Over a plasma cutter's fan opening, on the outside of the rear wall, sits a finger guard of six concentric wire rings. Two identical carriers, facing each other, hold the rings and fix them to the wall. Design the carrier.

Datum: the fan's axis, at the wall's outer face.

1. Rings: 1.6 mm steel wire, with mean radii of 9, 16, 23, 30, 37 and 44 mm. Their wire centres lie 2.2 mm off the wall. The carrier lies on their outer side and touches every one.
2. Fan screws: at 41.25 mm sideways and 41.25 mm up or down from the axis. Each carrier takes the two on its own side. The thread is 5.5 mm, the head 10.5 mm across, and the head clamps the carrier against the wall.
3. No opening of the finished guard may pass 12 mm, including the one inside the smallest ring.
4. Fingers may push on it. Air must pass freely.
5. Dusty, damp workshops.
6. 8,000 a year, two for each machine.

Wire blocks little air and can be welded to the rings where it crosses them, so I bend the carrier from one length of 1.6 mm mild steel wire. It is chromed together with the rings after welding.

It is a V with its legs at 90°, which leads straight from the middle to two neighbouring screws and crosses each ring twice. The smallest ring alone would leave a hole of 16.4 mm. The V therefore runs on inside it and turns there on a 5.5 mm radius. With the opposite carrier 3 mm away, the largest opening left in the ring passes about 6 mm.

The legs lie on the rings, with their centre 3.8 mm off the wall, while the ends must lie flat on it at 0.8 mm. A 45° crank just outside the largest ring takes up these 3 mm.

Each end closes into an eye of 6.4 mm bore, which passes the 5.5 mm thread. At 9.6 mm outside, it lies wholly under the screw's head.

CAD program (OpenSCAD, mm):

```openscad
// Guard carrier.

$fn = 96;

FAN_PITCH = 82.5;
GUARD_WIRE = 1.6;
GUARD_RISE = 3;
GUARD_APEX_R = 5.5;
GUARD_EYE_R = 4;
GUARD_BEND_R = 2.4;
GUARD_RADII = [for (k = [0:5]) 9 + 7 * k];
eps = 0.01;  // overlap between lengths of wire

// Straight wire between two points of the XZ plane.
module wire_line(start, end) {
    run = end - start;
    translate(start)
        rotate([0, atan2(run[0], run[2]), 0])
            translate([0, 0, -eps])
                cylinder(d = GUARD_WIRE, h = norm(run) + 2 * eps);
}

// Wire bent about the origin, counter-clockwise from the angle start.
module wire_arc(r, start, angle) {
    rotate([0, 0, start])
        rotate_extrude(angle = angle)
            translate([r, 0])
                circle(d = GUARD_WIRE);
}

// One leg along +x, cranked down to the eye under its fan screw.
module leg() {
    bend = GUARD_BEND_R;
    eye = GUARD_EYE_R;
    crank = 45;
    screw = FAN_PITCH / sqrt(2);
    neck = acos(bend / (bend + eye));
    neck_start = screw - (bend + eye) * sin(neck);
    knee = GUARD_RADII[len(GUARD_RADII) - 1] + 3;
    lead = bend * tan(crank / 2);
    down = [cos(crank), 0, -sin(crank)];
    top = [knee, 0, GUARD_RISE];
    foot = [knee + GUARD_RISE / tan(crank), 0, 0];
    lap = eps / bend * 180 / PI;

    wire_line([GUARD_APEX_R, 0, GUARD_RISE], top - [lead, 0, 0]);
    translate(top - [lead, 0, bend])
        rotate([90, 0, 0])
            wire_arc(bend, 90 - crank, crank);
    wire_line(top + down * lead, foot - down * lead);
    translate(foot + [lead, 0, bend])
        rotate([90, 0, 0])
            wire_arc(bend, 270 - crank, crank);
    wire_line(foot + [lead, 0, 0], [neck_start, 0, 0]);
    translate([neck_start, bend, 0])
        wire_arc(bend, -90, neck + lap);
    translate([screw, 0, 0])
        wire_arc(eye, 90 + neck - 295, 295);
}

// A V of wire over the rings, cranked down to an eye under each of two fan screws.
// z = 0 is the wire's centre in the eyes, 0.8 off the wall's outer face; +z points away from the wall.
module guard_carrier() {
    union() {
        rotate([0, 0, 45]) leg();
        mirror([0, 1, 0]) rotate([0, 0, 45]) leg();
        translate([GUARD_APEX_R * sqrt(2), 0, GUARD_RISE])
            wire_arc(GUARD_APEX_R, 135, 90);
    }
}

guard_carrier();
```
